- The last gear of a small servo and its output shaft, in one. It swings through 180 degrees.
- Datum: underside of the lower bearing, z up along the shaft, mm.
- Lower bearing 5 x 8 x 2, z = 0 to 2, running on a fixed post inside this part: its outer ring turns.
- Upper bearing 6 x 10 x 2.5, z = 7.7 to 10.2: its inner ring turns.
- Driving pinion: 10 teeth, module 0.4, shifted out by 0.5, 8.2 from the axis, teeth from z = 1.8 to 5.45. Reduction 3.1.
- A wheel on that pinion, z = 5.45 to 7.05, comes within 2.35 of this axis.
- Sensor key: 5.35 x 2.95 with round ends, ribs to 3.29, 1.9 long, just above the lower bearing.
- Horn: 25-tooth spline, 5.9 outside, M3 screw; case roof at z = 11.2, shaft end at 14.6.
- Case walls 13.3 apart.
- Stall 0.83 N m, with 41.5 N sideways at the horn.
- 3,000 a year.

A reduction of 3.1 from 10 teeth gives 31, and shifting them in by 0.5 keeps the centre distance at 8.2 mm. The gear is then 12.8 mm across and clears the walls by 0.25 mm. Each tooth takes 0.83 N m / 6.2 mm = 134 N, so the part is case-hardened 16MnCr5: turned, spline and socket milled, teeth hobbed, bearing seats ground after hardening.

The lower bearing sits in a 7.996 mm bore in the hub, the upper one on a 6.001 mm journal. Both turning rings are lightly pressed.

The pinion's wheel comes within 2.35 mm of the axis, so the shaft has a neck of 4.3 mm there, 0.2 mm clear. Torsion in it is 53 MPa at stall. The horn thread and the sensor socket both stop short of the neck, which stays solid.

The socket is a slot 5.6 x 3.2 mm and 2 mm deep, narrow enough to crush the key's ribs. The tip has a 0.4 mm chamfer.

The model, in CadQuery:

```python
"""Output gear."""

import math
import cadquery as cq

EDGE_BREAK = 0.1
SEAT_LEAD_IN = 0.3
MODULE, LAST_MODULE = 0.3, 0.4  # the three fast stages take the finest hob
BACKLASH = {MODULE: 0.01, LAST_MODULE: 0.015}  # off the teeth of the pinions and the output gear
PRESSURE_ANGLE, SHIFT, TIP_TRIM, ROOT_ROUND = 20, 0.5, 0.1, 0.3  # pinions are shifted out, wheels as far in
OUTPUT_Z = 31
CEILING = 26.2
UPPER_BEARING, LOWER_BEARING = (6, 10, 2.5), (5, 8, 2)  # MR106 and MR85
POST_SHOULDER = 18.3
LOWER_RELIEF_D = 7.2
RELIEF = 0.2
SEAT_UNDER = 0.004
JOURNAL_OVER = 0.001
SHIM_T = 0.2
LOWER_SEAT_D = LOWER_BEARING[1] - SEAT_UNDER
UPPER_JOURNAL_D = UPPER_BEARING[0] + JOURNAL_OVER
SPLINE_Z, SPLINE_D, SPLINE_ROOT_D, SPLINE_TOP = 25, 5.9, 5.36, 33.1  # the 25T servo horn spline
SPLINE_L, SPLINE_CHAMFER, GROOVE_ANGLE = 3.8, 0.4, 90
HORN_SCREW_D = 3
HORN_CORE_D = 2.5
HORN_SINK_D = 3.4
HORN_THREAD_L, HORN_DRILL_L = 5, 6
OUTPUT_FOOT = POST_SHOULDER + SHIM_T
OUTPUT_L, OUTPUT_SHOULDER = SPLINE_TOP - OUTPUT_FOOT, CEILING - OUTPUT_FOOT
OUTPUT_HUB_D, OUTPUT_HUB_L, OUTPUT_W = 9.6, 1.8, 3.2
NECK_D, NECK_L, NECK_R, SHOULDER_D = 4.3, 2.4, 0.3, 6.6  # the wheel on the driving pinion runs in the neck
SOCKET, SOCKET_AT, SOCKET_DEPTH = (5.6, 3.2), LOWER_BEARING[2] + RELIEF, 2


def polar(radius, angle):
    return radius * math.cos(angle), radius * math.sin(angle)


def tip_d(teeth, shift, module=MODULE):
    return module * (teeth + 2 + 2 * shift) - (TIP_TRIM if shift > 0 else 0)


def root_d(teeth, shift, module=MODULE):
    return module * (teeth - 2.5 + 2 * shift)


def gear_outline(teeth, shift, module=MODULE):
    """Involute teeth, the first on +x."""
    pressure = math.radians(PRESSURE_ANGLE)
    tip, root = tip_d(teeth, shift, module) / 2, root_d(teeth, shift, module) / 2
    base = module * teeth / 2 * math.cos(pressure)
    thickness = module * (math.pi / 2 + 2 * shift * math.tan(pressure)) - BACKLASH[module]

    def half_angle(radius):
        roll = math.acos(min(1, base / radius))
        return thickness / (module * teeth) + math.tan(pressure) - pressure - math.tan(roll) + roll

    bottom = root + ROOT_ROUND * module
    start = max(base, bottom)
    flank = [(r, half_angle(r)) for r in (start + (tip - start) * (k / 4) ** 1.5 for k in range(5))]
    foot, land, pitch = flank[0][1], flank[-1][1], 2 * math.pi / teeth
    outline = cq.Workplane("XY").moveTo(*polar(bottom, -foot))
    for middle in (k * pitch for k in range(teeth)):
        if bottom < start:
            outline = outline.lineTo(*polar(start, middle - foot))
        outline = (
            outline.spline([polar(r, middle - angle) for r, angle in flank[1:]], includeCurrent=True)
            .threePointArc(polar(tip, middle), polar(tip, middle + land))
            .spline([polar(r, middle + angle) for r, angle in flank[-2::-1]], includeCurrent=True)
        )
        if bottom < start:
            outline = outline.lineTo(*polar(bottom, middle + foot))
        outline = outline.threePointArc(polar(root, middle + pitch / 2), polar(bottom, middle + pitch - foot))
    return outline.close()


teeth = gear_outline(OUTPUT_Z, -SHIFT, LAST_MODULE).extrude(OUTPUT_W).translate((0, 0, OUTPUT_HUB_L))
neck_foot = OUTPUT_HUB_L + OUTPUT_W
spline_foot, groove_depth = OUTPUT_L - SPLINE_L, (SPLINE_D - SPLINE_ROOT_D) / 2 + EDGE_BREAK / 2
groove_half = groove_depth * math.tan(math.radians(GROOVE_ANGLE / 2))

# Neck, shoulder, bearing seat and the spline's blank
shaft = (
    cq.Workplane("XZ")
    .moveTo(0, OUTPUT_HUB_L)
    .lineTo(SHOULDER_D / 2, OUTPUT_HUB_L)
    .lineTo(SHOULDER_D / 2, neck_foot)
    .lineTo(NECK_D / 2 + NECK_R, neck_foot)
    .tangentArcPoint((NECK_D / 2, neck_foot + NECK_R), relative=False)
    .lineTo(NECK_D / 2, neck_foot + NECK_L - NECK_R)
    .tangentArcPoint((NECK_D / 2 + NECK_R, neck_foot + NECK_L), relative=False)
    .lineTo(SHOULDER_D / 2, neck_foot + NECK_L)
    .lineTo(SHOULDER_D / 2, OUTPUT_SHOULDER)
    .lineTo(UPPER_JOURNAL_D / 2, OUTPUT_SHOULDER)
    .lineTo(UPPER_JOURNAL_D / 2, OUTPUT_SHOULDER + UPPER_BEARING[2])
    .lineTo(SPLINE_D / 2, OUTPUT_SHOULDER + UPPER_BEARING[2] + SEAT_LEAD_IN)
    .lineTo(SPLINE_D / 2, OUTPUT_L - SPLINE_CHAMFER)
    .lineTo(SPLINE_D / 2 - SPLINE_CHAMFER, OUTPUT_L)
    .lineTo(0, OUTPUT_L)
    .close()
    .revolve(360, (0, 0), (0, 1))
)
groove = (
    cq.Workplane("XY")
    .polyline([(0, 0), (groove_depth, -groove_half), (groove_depth, groove_half)])
    .close()
    .extrude(SPLINE_L)
    .val()
)
grooves = (
    cq.Workplane("XY", origin=(0, 0, spline_foot))
    .polarArray(SPLINE_ROOT_D / 2, 180 / SPLINE_Z, 360, SPLINE_Z)
    .eachpoint(lambda loc: groove.moved(loc), True)
)
gear = (
    cq.Workplane("XY")
    .circle(OUTPUT_HUB_D / 2)
    .extrude(OUTPUT_HUB_L)
    .union(teeth)
    .union(shaft)
    .cut(grooves)
    .faces(">Z")
    .workplane()
    .cskHole(HORN_SCREW_D, HORN_SINK_D, 90, depth=HORN_THREAD_L)
    .faces(">Z")
    .workplane()
    .hole(HORN_CORE_D, HORN_DRILL_L)
)

# Seat of the lower bearing and socket of the coupling
gear = (
    gear.cut(cq.Workplane("XY").circle(LOWER_SEAT_D / 2).extrude(LOWER_BEARING[2]))
    .cut(cq.Workplane("XY").circle(LOWER_RELIEF_D / 2).extrude(SOCKET_AT))
    .faces("<Z")
    .edges(cq.selectors.RadiusNthSelector(0))
    .chamfer(SEAT_LEAD_IN)
    .cut(cq.Workplane("XY", origin=(0, 0, SOCKET_AT)).slot2D(*SOCKET).extrude(SOCKET_DEPTH))
)

result = gear
```
